People and carts pass close to the front of a chiller. Its emergency stop button must not be struck by accident, yet a finger must reach it at once. This part shields the button. 400 a year.

All sizes are from the switch's axis and the front panel's face.

- The switch's 22 thread passes through the part and the panel behind it. A nut inside the panel pulls the switch's 30 wide bezel down onto the part.
- The button is 40 across. Its crown stands 25.5 above the bezel's seat, and it moves in by 4.
- The crown has to lie below the shield's edge, with room for fingers round the button to release it.
- Free room on the panel: 60 all round the axis.
- Knocks come from the front and from the side.
- The stop must be easy to find from the aisle.
- Indoor air, about 23 °C.

A knock has to meet the rim before it meets the button. The floor under the bezel is 2 thick, which puts the crown at 27.5. The rim stands at 32, so the button lies 4.5 deep.

The cup opens from 54 at its floor to 60.5 at the rim. That leaves about 9 round the 40 button for fingertips.

A skirt 76.4 across stands on the panel. A sideways knock on the rim is then borne 38 from the axis, not only under the 30 bezel.

It is injection-moulded in ABS, which is tough, and coloured yellow right through, so scratches do not show and the red button stands out.

- The cup and the skirt taper the way the mould opens, and there are no undercuts. Two mould halves suffice, without slides, which matters at 400 a year.
- A groove from below, 17 deep, splits the thick wall into two of about 2. Above it the rim thins from 4.8 to 2.
- The bore of 22.4 centres the guard on the thread.

The model, in CadQuery:

```python
"""Stop guard. A moulded shroud, clamped under the switch's bezel (SEMI S2)."""

import cadquery as cq

T_MOULDED = 2
GUARD_D = 76.4


def turned(*profile, rounds=()):
    """Revolves (diameter, z) corners about z; rounds: (corner's index, radius)."""
    corners = [(d / 2, z) for d, z in profile]
    section = cq.Sketch().polygon([*corners, corners[0]])
    for index, radius in rounds:
        corner = cq.selectors.NearestToPointSelector((*corners[index], 0))
        section = section.vertices(corner).fillet(radius).reset()
    return cq.Workplane("XZ").placeSketch(section).revolve(360, (0, 0, 0), (0, 1, 0))


guard = turned((22.4, 0), (57.4, 0), (60.6, 17), (63, 17), (64.2, 7), (72, 7), (GUARD_D - 2 * T_MOULDED, 0), (GUARD_D, 0), (76, 9), (68, 9), (64.5, 32), (60.5, 32),
               (54, T_MOULDED), (22.4, T_MOULDED), rounds=[(1, 1.5), (2, 0.5), (3, 0.5), (4, 1), (5, 0.5), (8, 1), (9, 0.5), (10, 0.5), (11, 0.5), (12, 1)])

result = guard
```
